To load tip racks, a lab user takes off the front panel of a lift module by hand, straight forward and with less than 60 N. The panel covers an area 242 mm wide and 440 mm high across the front of two side walls, above a base plate that juts out 10 mm in front of them; a fixed rail runs 10 mm above the walls. Each wall has, 17 mm in from its outer face, a magnet 12 mm across and 3 mm proud at 220 mm above the plate, and a 4 mm peg, 10 mm proud, at 420 mm. Two bought flush pulls, 36 mm square behind their rims, clip onto a 1.5 mm edge. 150 a year, indoors.

The panel has to stick to two magnets, so it is steel; aluminium would need separate strike plates. A flat sheet is enough, laser-cut and powder coated, with no bends.

It is 242 x 440 mm and stands on the jutting base plate, so the magnets needn't carry its weight of 242 x 440 x 1.5 x 7.85 g/cm³, about 1.25 kg. They only hold it back against the walls. I expect about 55 N to pull it off, close to the 60 N limit and still to be tested.

Two 5.5 mm holes near the top slip over the 4 mm pegs. The 0.75 mm of play all round lets the panel go on without aiming, and the pegs stop it sliding sideways off its magnets.

The thickness is 1.5 mm because the pulls clip onto that. Their openings are 36.5 mm square, 0.5 mm over the pulls' bodies, and sit in the lower part of the sheet.

CAD program (build123d, mm):

```python
"""Feed front, drawn where it stands in the whole machine: x = 548 is the left wall's outer face,
y = -325 the front of the walls (forward is -y), and z = 310 the top of the base plate."""

from build123d import *

SKIN = 2
THIN = 1.5
FEED_X = (548, 790)
FEED_Y = (-325, 290)
FEED_Z = 300
FEED_PLATE = 10
FEED_TOP = 750
Y = Vector(0, 1, 0)
HERE, SIDES = [Location()], (-1, 1)


def facing(way, points):
    """Places at the points, with z along the way."""
    return [Plane(p, z_dir=way).location for p in points]


FEED_FLOOR = FEED_Z + FEED_PLATE
CUT = Mode.SUBTRACT
STANDING = (Align.CENTER, Align.CENTER, Align.MIN)


def outline(corners):
    """A face through corners (x, y) or (x, y, radius)."""
    face = Face(Wire.make_polygon([c[:2] for c in corners]))
    for x, y, radius in (c for c in corners if c[2:] and c[2]):
        face = face.fillet_2d(radius, [face.vertices().sort_by_distance((x, y, 0))[0]])
    return face


def prism(plane, corners, start, end, mode=Mode.ADD):
    """Sketches the outline on the plane and extrudes it from start to end along the normal."""
    with BuildSketch(plane.offset(start)) as sketch:
        add(outline(corners))
    extrude(sketch.sketch, end - start, dir=plane.z_dir, mode=mode)


def oblong(centre, wide, high, radius=0):
    return [(centre[0] + a * wide / 2, centre[1] + b * high / 2, radius) for a, b in ((-1, -1), (1, -1), (1, 1), (-1, 1))]


def rod(d, start, end, places=HERE, mode=Mode.ADD):
    with Locations(*(p * Pos(0, 0, min(start, end)) for p in places)):
        Cylinder(d / 2, abs(end - start), align=STANDING, mode=mode)


FEED_EDGES = [x - s * 17 for s, x in zip(SIDES, FEED_X)]
FEED_PEGS = facing(-Y, [(x, FEED_Y[0] + SKIN, FEED_TOP - 20) for x in FEED_EDGES])
FEED_PULLS = facing(-Y, [(x, FEED_Y[0] - 3 - THIN, z) for x, z in ((598, 400), (670, 372))])

with BuildPart() as front:
    prism(Plane.XZ, oblong((sum(FEED_X) / 2, (FEED_FLOOR + FEED_TOP) / 2), FEED_X[1] - FEED_X[0], FEED_TOP - FEED_FLOOR, 3), 3 - FEED_Y[0], 3 + THIN - FEED_Y[0])
    for pull in FEED_PULLS:
        prism(Plane(pull), oblong((0, 0), 36.5, 36.5, 1), -THIN, 0, CUT)
    rod(5.5, 0, 12, FEED_PEGS, CUT)

result = front.part
```
